This link of a robot arm turns about its long axis and carries the wrist, its two motors and the tool lines.

Datum: the rear joint face on that axis; x ahead, y left, z up.

- Rear: a bearing ring of 80 mm bore, 22 long, with ten M5 screws on a 97 mm circle. Cables enter through a 57 mm bore.
- Front, x = 350: the wrist's gear case. M5 screws at (y, z) = (-128, -14), (-128, 18), (-63, ±61); 4 mm dowels at (-128, 2), (-48, 2).
- Motors, 55 mm square, reach 130 mm back from the front at (-94.3, 30.5) and (-94.3, -27.2). Their plugs must be reachable with both joints closed.
- Inside, an M5 screw from the left at (203, -108, 16) holds the clip for the motors' cables.
- The elbow housing has a zero mark on its left, which a notch at this link's rear must meet.
- A 48 mm conduit slides on the axis in a bush, 55 x 25 mm, ending at x = 156. Beyond x = 170, keep 35 mm round the axis free.
- Stay within 155 mm of the axis.
- Bending 500 N m at the rear, twist 100 N m.
- 3,000 a year.

The conduit wants the axis and the motors lie to its right, so the link starts round the axis and swings sideways into a box. Such a hollow, curved shape is a casting. At this volume a die pays; A356 is light and casts well.

Over the motors the box is about 87 x 130 mm, with walls mostly of 7 to 12 mm. Even the full 500 N m would cause only 500,000 x 65 / 7 x 10⁶ mm⁴ = 5 MPa there, so casting and stiffness set the walls. The skin leans 1.5° from its parting.

The front mouth is milled to 58 x 114 mm, which clears the motors by about 0.24 mm at the tightest corner. A 94 x 54 mm hatch in the wall toward the axis reaches the plugs; a milled face and six M4 threads take its cover. A short collar holds the conduit's bush.

At the rear an 8 mm pilot centres the link in the bearing ring, and a 112 mm shoulder touches only that ring. The dowel holes are reamed in the set-up that mills the front face.

CAD program (build123d, mm):

```python
"""Forearm. Its x = 0 lies 169 mm behind the rear joint face."""

import math
from bisect import bisect
from collections import namedtuple
from functools import cache
from itertools import accumulate
from build123d import *

Flat = namedtuple("Flat", "place length width stock")  # a machined face, and the metal that stood on it
Seat = namedtuple("Seat", "place steps lead", defaults=(0.5,))  # a bore in steps of (diameter, depth), with a lead-in
Spigot = namedtuple("Spigot", "place d outer height lead", defaults=(0.5,))  # a pilot that is left standing below its place
Pocket = namedtuple("Pocket", "place length width radius depth")
Holes = namedtuple("Holes", "places d depth kind head pitch", defaults=("through", None, None))  # head: (diameter, height) cleared above
WAYS = {"+x": Rot(0, 90, 90), "-x": Rot(0, -90, -90), "+y": Rot(-90, 0, 0), "-y": Rot(90, 0, 0), "+z": Rot(0, 0, 0), "-z": Rot(180, 0, 0)}


def at(way, x=0, y=0, z=0):
    """A place that looks along an axis. Its own x is the link's x, or lies along y on the faces that look along x."""
    return Pos(x, y, z) * WAYS[way]


def polar(radius, angle):
    return radius * math.cos(math.radians(angle)), radius * math.sin(math.radians(angle))


def ring(place, count, circle, start=0, step=None):
    """Places on a bolt circle."""
    return [place * Pos(*polar(circle / 2, start + k * (step or 360 / count))) for k in range(count)]


def zero_mark(place, start, end):
    """A notch along the place's x. Each axis has a pair, in line at its zero; that finds the motor's turn, and the encoder the rest."""
    return Pocket(place * Pos((start + end) / 2, 0) * Rot(0, 0, 90), 2, end - start, 1, 1.5)


DRAFT = 1.5
STOCK = 3
SLIP = 0.03  # play of an h7 pilot in its H7 seat
TIGHT = 0.02
DOWEL, DOWEL_LENGTH = 4, 10
COARSE, FINE = {3: 0.5, 4: 0.7, 5: 0.8, 6: 1, 8: 1.25, 10: 1.5, 12: 1.75}, {10: 1, 12: 1, 16: 1.5, 32: 1.5}  # pitches of screws, and of plugs and fittings
PITCH = COARSE | FINE  # as the shop taps them, unless a hole names its pitch


def dowel_holes(places, d=DOWEL - TIGHT):
    return Holes(places, d, DOWEL_LENGTH / 2 + 0.5, "ream")


BARREL_FRONT = 150
J4_BEARING, J4_BEARING_AT, J4_CIRCLES = (80, 165, 22), BARREL_FRONT - 3, (97, 148)  # crossed roller ring, size 124
ROOT = J4_BEARING_AT + J4_BEARING[2]
NOSE = 519
FORE_ROWS = [(ROOT - 11, -63, 63, -63, 63, 2, 2), (182, -67, 64, -64, 64, 2, 2), (215, -84, 60, -64, 64, 2.2, 2.1), (255, -102, 42, -64, 64, 2.5, 2.3), (295, -113, 4, -63, 64, 2.7, 2.8),
             (335, -119, -38, -62, 64, 2.9, 4), (365, -124, -43, -62, 64, 3.2, 5), (430, -130, -43, -65, 66, 4.2, 5), (NOSE + STOCK, -134, -41, -67, 67, 4.2, 5)]
FORE_ROOM = [(190, -36, 36, -36, 36, 2, 2), (202, -60, 50, -52, 52, 2.1, 2), (220, -76, 49, -55, 55, 2.2, 2.1), (255, -92, 32, -55, 55, 2.5, 2.3), (295, -104, -9, -54, 55, 2.7, 2.8),
             (335, -111, -50, -54, 56, 2.9, 4), (365, -116, -55, -54, 56, 3.2, 4.5), (420, -122, -55, -57, 59, 4.1, 4.5), (465, -123, -55, -58, 59, 4.2, 4.5), (495, -121, -65, -57, 57, 4.6, 4.6),
             (NOSE + STOCK + 1, -120, -67, -56, 56, 4.6, 4.6)]
COLLAR = 66
COLLAR_END = 325
HATCH = at("+y", 400, -46, 0)
HATCH_OPENING = (-47, 47, -27, 27)
HATCH_SCREWS = [(x, y) for x in (-53, 0, 53) for y in (-35, 35)]
NOSE_SCREWS = [(-128, -14), (-128, 18), (-63, -61), (-63, 61)]
NOSE_DOWELS = [(-128, 2), (-48, 2)]
FORE_CLIP = at("+y", 372, -108, 16) * Rot(0, 0, 90)
CUFF_AT, CUFF_SEAT, CUFF_LENGTH, COLLAR_BORE = at("+x", COLLAR_END), 55, 25, 52
FORE_CUTS = {
    "root end": Flat(at("-x", ROOT - 8), 136, 136, STOCK),
    "root pilot": Spigot(at("-x", ROOT - 8), J4_BEARING[0] - SLIP, 140, 8),
    "root shoulder": Spigot(at("-x", ROOT), 112, 140, 2),
    "passage": Seat(at("-x", ROOT - 8), [(57, 31)], 1),
    "root threads": Holes(ring(at("-x", ROOT), 10, J4_CIRCLES[0]), 5, 13, "tap"),
    "front face": Flat(at("+x", NOSE, -90), 100, 140, STOCK),
    "flange room": Pocket(at("+x", NOSE, -94, 1.7), 58, 114, 10.5, 12),
    "motor mouth": Pocket(at("+x", NOSE - 12, -94, 1.7), 58, 114, 22, 98),
    "dowel holes": dowel_holes([at("+x", NOSE, *p) for p in NOSE_DOWELS]),
    "front threads": Holes([at("+x", NOSE, *p) for p in NOSE_SCREWS], 5, 12, "tap"),
    "conduit seat": Seat(CUFF_AT, [(CUFF_SEAT, CUFF_LENGTH)], 0),
    "zero mark": zero_mark(at("+y", ROOT, 64), 1, 14),
    "hatch face": Flat(HATCH, 126, 110, 8),
    "hatch threads": Holes([HATCH * Pos(*p) for p in HATCH_SCREWS], 4, 12, "tap through"),
    "clip thread": Holes([FORE_CLIP], 5, 9, "tap", (16, 2)),
}
J6_LINE = at("+x")


def section(x, y0, y1, z0, z1, n0, n1):
    """The outline across X at x. It is widest at z = 0, the parting, and leans in from there by the draft."""
    y, half, edges, count = (y0 + y1) / 2, (y1 - y0) / 2, [], 16
    for high in (z1, z0):
        if abs(high) < 1e-6:
            edges.append(Edge.make_line((x, y1, 0), (x, y0, 0)))
            continue
        lean, fine = math.tan(math.radians(DRAFT)) * abs(high), []
        for k in range(401):
            c, s = polar(1, k * 180 / 400)
            power = 2 / (n1 if c > 0 else n0)
            rise = s ** power if 0 < k < 400 else 0
            fine.append(Vector(x, y + (half - lean * rise) * math.copysign(abs(c) ** power, c), high * rise))
        run = [0, *accumulate((b - a).length for a, b in zip(fine, fine[1:]))]
        marks = [(bisect(run, s := run[-1] * k / count) - 1, s) for k in range(1, count)]
        points = [fine[0], *(fine[i] + (fine[i + 1] - fine[i]) * ((s - run[i]) / (run[i + 1] - run[i])) for i, s in marks), fine[-1]]
        ways = [Vector(0, -lean, way * high).normalized() * (run[-1] / count) for way in (1, -1)]
        edges.append(Edge.make_spline(points, ways, parameters=list(range(count + 1)), scale=False))
    return Wire(edges)


def even(rows):
    """Rows at even steps, on curves that pass through the given ones and never overshoot them."""
    steps = [math.hypot(b[0] - a[0], max(abs(v - u) for u, v in zip(a[1:5], b[1:5]))) for a, b in zip(rows, rows[1:])]
    rates = [[(v - u) / h for u, v in zip(a, b)] for a, b, h in zip(rows, rows[1:], steps)]
    slopes = [rates[0], *([2 * p * q / (p + q) if p * q > 0 else 0 for p, q in zip(a, b)] for a, b in zip(rates, rates[1:])), rates[-1]]
    out, count = [], min(max(round(sum(steps) / 15), 2 * len(rows)), 40)
    for i in range(count):
        s, k = i * sum(steps) / (count - 1), 0
        while k < len(steps) - 1 and s > steps[k]:
            s, k = s - steps[k], k + 1
        t, h = s / steps[k], steps[k]
        out.append([(1 + 2 * t) * (1 - t) ** 2 * a + t * (1 - t) ** 2 * h * p + t * t * (3 - 2 * t) * b + t * t * (t - 1) * h * q for a, b, p, q in zip(rows[k], rows[k + 1], slopes[k], slopes[k + 1])])
    return out


def sculpted(rows, plane=Plane.XY):
    """A smooth solid lofted along the plane's x."""
    return Solid.make_loft([plane * section(*row) for row in even(rows)])


def oblong(x0, x1, y0, y1):
    return [(x0, y0), (x1, y0), (x1, y1), (x0, y1)]


def prism(place, corners, height, radius=0, taper=0, crown=0):
    """An outline with rounded corners, raised from a place with draft; crown rounds its top edge."""
    with BuildPart() as part:
        with BuildSketch() as outline:
            Polygon(*corners, align=None)
            if radius:
                fillet(outline.vertices(), radius)
        extrude(amount=height, dir=(0, 0, 1))
        if taper:
            draft([face for face in part.faces() if abs(face.normal_at().Z) < 0.5], Plane.XY, taper)
        if crown:
            fillet(part.edges().group_by(Axis.Z)[-1], crown)
    return place * part.part


def boss(place, d, height, taper=DRAFT, crown=0):
    with BuildPart() as part:
        with BuildSketch(Plane.XZ) as half:
            Polygon((0, 0), (d / 2, 0), (d / 2 - height * math.tan(math.radians(taper)), height), (0, height), align=None)
            if crown:
                fillet(half.vertices().group_by(Axis.Y)[-1].sort_by(Axis.X)[-1], crown)
        revolve(axis=Axis.Z)
    return place * part.part


def spun(*points):
    """A solid of revolution about z, from (radius, z) points."""
    with BuildPart() as part:
        with BuildSketch(Plane.XZ):
            Polygon(*[p for p, q in zip(points, points[1:] + points[:1]) if math.dist(p, q) > 1e-6], align=None)
        revolve(axis=Axis.Z)
    return part.part


def tap_pitch(holes):
    return holes.pitch or PITCH[holes.d]


def pilot_depth(holes):
    """How deep the drill goes at its full diameter before a blind thread is tapped or a blind hole reamed."""
    return holes.depth + (2 * tap_pitch(holes) if holes.kind == "tap" else 1)


def pilot_size(holes):
    return round((holes.d - tap_pitch(holes)) * 10 + 0.01) / 10 if "tap" in holes.kind else round(holes.d - 0.2, 1)


def cutter(cut):
    """What a machined feature takes away, about its own place."""
    if isinstance(cut, Flat):
        return prism(Pos(), oblong(-cut.length / 2, cut.length / 2, -cut.width / 2, cut.width / 2), cut.stock + 1, 10)
    if isinstance(cut, Pocket):
        with BuildPart() as pocket:
            with BuildSketch():
                SlotOverall(cut.width, cut.length, rotation=90) if cut.length == 2 * cut.radius else RectangleRounded(cut.length, cut.width, cut.radius)
            extrude(amount=-cut.depth)
        return pocket.part
    if isinstance(cut, Spigot):
        return spun((cut.d / 2 - cut.lead - 0.5, 0.5), (cut.d / 2, -cut.lead), (cut.d / 2, -cut.height), (cut.outer / 2, -cut.height), (cut.outer / 2, 0.5))
    if isinstance(cut, Seat):
        points, top = [(0, 0.5), (cut.steps[0][0] / 2 + cut.lead, 0.5), (cut.steps[0][0] / 2 + cut.lead, 0)], -cut.lead
        for d, depth in cut.steps:
            points, top = points + [(d / 2, top), (d / 2, -depth)], -depth
        return spun(*points, (0, top))
    d, height = cut.head or (cut.d, 0)
    points = [(0, height + 0.5), (d / 2, height + 0.5), (d / 2, 0), (cut.d / 2, 0)]
    if cut.kind in ("tap", "ream"):
        r, deep = pilot_size(cut) / 2, pilot_depth(cut)
        return spun(*points, (cut.d / 2, -cut.depth), (r, -cut.depth), (r, -deep), (0, -deep - r * math.tan(math.radians(20))))
    depth = cut.depth + 0.5 * (cut.kind != "flat")
    return spun(*points, (cut.d / 2, -depth), (0, -depth))


def machine(cuts):
    """Cuts a table of features, in its order, from the part that is being built."""
    for cut in cuts.values():
        tool = cutter(cut)
        with Locations(*(cut.places if isinstance(cut, Holes) else [cut.place])):
            add(tool, mode=Mode.SUBTRACT)


@cache
def forearm_skin():
    with BuildPart() as skin:
        add(sculpted(FORE_ROWS))
        add(J6_LINE * spun((0, 225), (COLLAR / 2 + 4, 225), (COLLAR / 2, COLLAR_END - 3), (COLLAR / 2 - 2, COLLAR_END - 1), (0, COLLAR_END)))
    return skin.part


@cache
def forearm_room():
    with BuildPart() as room:
        add(sculpted(FORE_ROOM))
        add(J6_LINE * spun((0, 120), (25, 120), (25, 200), (COLLAR_BORE / 2, 215), (COLLAR_BORE / 2, COLLAR_END + 22), (0, COLLAR_END + 22)))
        add(prism(HATCH * Pos(0, 0, -20), oblong(*HATCH_OPENING), 50, 10))
        add(boss(FORE_CLIP * Pos(0, 0, -16), 16, 18), mode=Mode.SUBTRACT)
    return room.part


with BuildPart() as forearm:
    add(forearm_skin())
    add(forearm_room(), mode=Mode.SUBTRACT)
    machine(FORE_CUTS)

result = forearm.part
```
